On top of a robot's forearm, one bracket is to hold the air regulator and the end of the tool hose. Take x along the forearm, y across it and z up from the two machined seats, which have M8 threads at x −30 and 110 mm, y 0. The hose gland looks toward −x; its seat is at x −140, with its axis at y 65 and z 50 mm. It has an M50 thread and a nut 60 mm across flats. The regulator weighs 0.7 kg, has a foot of 100 × 70 mm and two M6 screws 76 mm apart, and may stand wherever the gland leaves room. The hose can pull with 200 N along the gland's axis. Coolant mist is usual, and 1,000 brackets are needed a year.

One flat surface for the regulator and one upright for the gland make an L, so a single laser-cut sheet with one bend will do. I use 4 mm S235, powder coated against the mist.

The upright tab is 84 mm wide. Its 50.4 mm hole leaves 17 mm on each side, and the gland's nut, 69 mm over its corners, sits fully on the sheet. A pull of 200 N at 50 mm height bends the tab's root with 10 N m; over 84 × 4 mm that is 45 N/mm². The tab's upper corners are rounded to 30 mm.

The regulator goes on the other side of the seats, centred at x 70, y −80. Its edge is then 45 mm from the line of the M8 screws, so a key reaches them with the regulator in place. Holes of 9 and 7 mm give both sets of screws play for the tolerances of cutting and casting.

CAD program (FreeCAD, mm):

```python
"""Valve plate."""

import FreeCAD as App
import Part
from FreeCAD import Vector

GLAND_M = 50


def grid(us, vs):
    return [(u, v) for u in us for v in vs]


VALVE_FEET = grid((-30, 110), (0,))

BRACKET_T, GLAND_HOLE, TAB = 4, GLAND_M + 0.4, 42
VALVE_GLAND = (-140, 65, 50)  # on the valve plate's upright tab
REGULATOR_AT, FOOT_HOLES = (70, -80), grid((-38, 38), (0,))


def foot_holes(at):
    return [(at[0] + u, at[1] + v) for u, v in FOOT_HOLES]


x, y, z = VALVE_GLAND
bend_radius = 2 * BRACKET_T  # outside
bend_x = x + bend_radius

# Flat plate up to the bend; the third number rounds that corner
corners = [
    (190, -135, 8),
    (190, y + 15, 8),
    (-40, y + 15, 8),
    (-70, y + TAB, 8),
    (bend_x, y + TAB, 0),
    (bend_x, y - TAB, 0),
    (-100, y - TAB, 6),
    (-100, -135, 8),
]
points = [Vector(u, v, 0) for u, v, r in corners]
plate = Part.Face(Part.makePolygon(points + points[:1])).extrude(Vector(0, 0, BRACKET_T))
for u, v, r in corners:
    if r:
        middle = Vector(u, v, BRACKET_T / 2)
        plate = plate.makeFillet(r, [e for e in plate.Edges if e.CenterOfMass.distanceToPoint(middle) < 0.01])

holes = [Part.makeCylinder(9 / 2, BRACKET_T + 2, Vector(u, v, -1)) for u, v in VALVE_FEET]
holes += [Part.makeCylinder(7 / 2, BRACKET_T + 2, Vector(u, v, -1)) for u, v in foot_holes(REGULATOR_AT)]
plate = plate.cut(holes)

# Quarter-turn bend
section = Part.Face(Part.makePolygon([
    Vector(bend_x, y - TAB, 0),
    Vector(bend_x, y + TAB, 0),
    Vector(bend_x, y + TAB, BRACKET_T),
    Vector(bend_x, y - TAB, BRACKET_T),
    Vector(bend_x, y - TAB, 0),
]))
bend = section.revolve(Vector(bend_x, 0, bend_radius), Vector(0, 1, 0), 90)

# Upright tab with the gland hole
top = z + TAB
tab = Part.makeBox(BRACKET_T, 2 * TAB, top - bend_radius, Vector(x, y - TAB, bend_radius))
tab = tab.makeFillet(30, [e for e in tab.Edges if e.CenterOfMass.z > top - 0.01 and e.Length < TAB])
tab = tab.cut(Part.makeCylinder(GLAND_HOLE / 2, BRACKET_T + 2, Vector(x - 1, y, z), Vector(1, 0, 0)))

result = plate.multiFuse([bend, tab]).removeSplitter()
Part.show(result)
```
